This is the hinge of a crate gripper's jaw. It passes through two 6 mm steel ears, 140 mm apart over their outer faces, with 12 mm holes in line. Between them two levers, each 8 mm thick with a 12 mm hole, swing through 27 degrees. The levers' middles lie 24 mm to either side of the centre. Plastic sleeves with a 12.2 mm bore fill the gaps between levers and ears.

The jaw carries 294 N of crate downward. If its tip jams, the cylinder loads the hinge with up to 790 N sideways. The jaw moves a few times a minute, without regular oiling, over open crates that may hold food. The hinge must come apart on site with hand tools, from either side. Four per gripper, 40 a year.

Crate and cylinder together pull with up to 843 N, half at each lever. From a lever's middle to an ear's middle is 43 mm, so the pin bends with 422 x 43 = 18,100 N mm. At 11.95 mm that is 108 MPa, below the yield of annealed 303. Stainless steel needs no coating that could flake into a crate, and 303 cuts easily.

The pin starts as bright bar, is grooved on the lathe and then ground to 11.95 mm, which leaves 0.05 mm in the 12 mm holes for turning and for pushing it out.

A circlip at each end holds it, so it can leave to either side. The grooves are 11.5 mm in diameter and 1.1 mm wide. They begin 70.1 mm from the middle, 0.1 mm outside the ears. At 150 mm overall, 3.8 mm of pin stands beyond each groove. Both ends are chamfered 0.5 mm to find the holes.

The model, in build123d:

```python
"""Pivot pin."""

from build123d import *

LEAD_IN = 0.5
PIVOT_D = 12
PIVOT_PLAY = 0.05
PIVOT_L = 150
FRAME_W = 140


def outline(points, plane=Plane.XY):
    with BuildSketch(plane) as sketch:
        Polygon(*points, align=None)
    return sketch.sketch


def spun(points, mode=Mode.ADD):
    """Revolves (radius, z) points about Z."""
    revolve(outline(points, Plane.XZ), Axis.Z, mode=mode)


def rod(d, z0, z1, mode=Mode.ADD):
    with Locations((0, 0, (z0 + z1) / 2)):
        Cylinder(d / 2, abs(z1 - z0), mode=mode)


def both(size):
    return (-size / 2, size / 2)


PIVOT_GROOVE, PIVOT_CLIP = (11.5, 1.1), FRAME_W / 2 + 0.1  # DIN 471, 12 x 1

with BuildPart() as pin:
    rod(PIVOT_D - PIVOT_PLAY, *both(PIVOT_L))
    chamfer(pin.edges().filter_by(GeomType.CIRCLE), LEAD_IN)
    for s in (1, -1):
        z0, z1 = s * PIVOT_CLIP, s * (PIVOT_CLIP + PIVOT_GROOVE[1])
        spun([(PIVOT_GROOVE[0] / 2, z0), (PIVOT_D, z0), (PIVOT_D, z1), (PIVOT_GROOVE[0] / 2, z1)], Mode.SUBTRACT)

result = pin.part
```
